Four cross-members tie the two roof rails of a small sweeper's cab and carry its plastic roof skin; one also bears a sensor post at mid-span. The rails are 50 mm square tubes with 970 mm between them, and their tops lie 88 mm below the outside of the 4 mm skin. M8 screws or studs come through the skin 400 mm either side of the middle, with no access from below. From 460 mm outward the skin curves down to the sides on a 72 mm radius. Cables run lengthwise under the roof at the middle and 440 mm to each side, through 30 mm grommets made for a 4 mm panel. Allow for 300 N pressing down at the middle. 800 a year.

Between rail and skin there are 88 − 4 = 84 mm, and the member uses that height as a beam. It is an angle of 4 mm S235, laser-cut and bent once: an upright web 83.7 mm deep and a 44 mm flange under the skin. The missing 0.3 mm is room for paint.

With 300 N at mid-span the bending moment is 73 N m. That gives about 16 MPa, even through the cable hole there.

The web's lower edge runs out over the rails to 525 mm and is welded on top of them. Above the rails its ends are cut off at a slant, because a square end would hit the curved skin.

Two 11 mm holes in the flange take blind M8 rivet nuts. Three 30 mm holes in the web take the grommets, and the 4 mm sheet suits both. All four members are alike; a cable hole that isn't needed stays open.

CAD program (CadQuery, mm):

```python
"""Roof bow. z = 0 is the top of its flange, 4.3 mm below the outside of the skin."""

import cadquery as cq

SKIN = 4  # wall of the formed covers
NUT_HOLE = {8: 11}

CAB_W = 535
RAIL_DROP = 88
BOW_X = 400
BOW_WAYS = [(-440, -50), (0, -50), (440, -50)]


def make_roof_bow():
    deep = RAIL_DROP - SKIN - 0.3
    bow = (
        cq.Workplane("YZ", origin=(-CAB_W, 0, 0))
        .moveTo(22, -deep)
        .lineTo(22, -8)
        .tangentArcPoint((14, 0), relative=False)
        .lineTo(-22, 0)
        .lineTo(-22, -4)
        .lineTo(14, -4)
        .tangentArcPoint((18, -8), relative=False)
        .lineTo(18, -deep)
        .close()
        .extrude(2 * CAB_W)
    )
    half = [(525, -deep), (525, 14 - deep), (455, -14), (455, 0)]
    front = (
        cq.Workplane("XZ", origin=(0, 30, 0))
        .polyline(half + [(-x, z) for x, z in reversed(half)])
        .close()
        .extrude(60)
    )
    nut_holes = (
        cq.Workplane("XY")
        .pushPoints([(BOW_X, 0), (-BOW_X, 0)])
        .circle(NUT_HOLE[8] / 2)
        .extrude(6, both=True)
    )
    ways = (
        cq.Workplane("XZ", origin=(0, 22, 0))
        .pushPoints(BOW_WAYS)
        .circle(30 / 2)
        .extrude(6, both=True)
    )
    return bow.intersect(front).cut(nut_holes).cut(ways)


result = make_roof_bow()
```
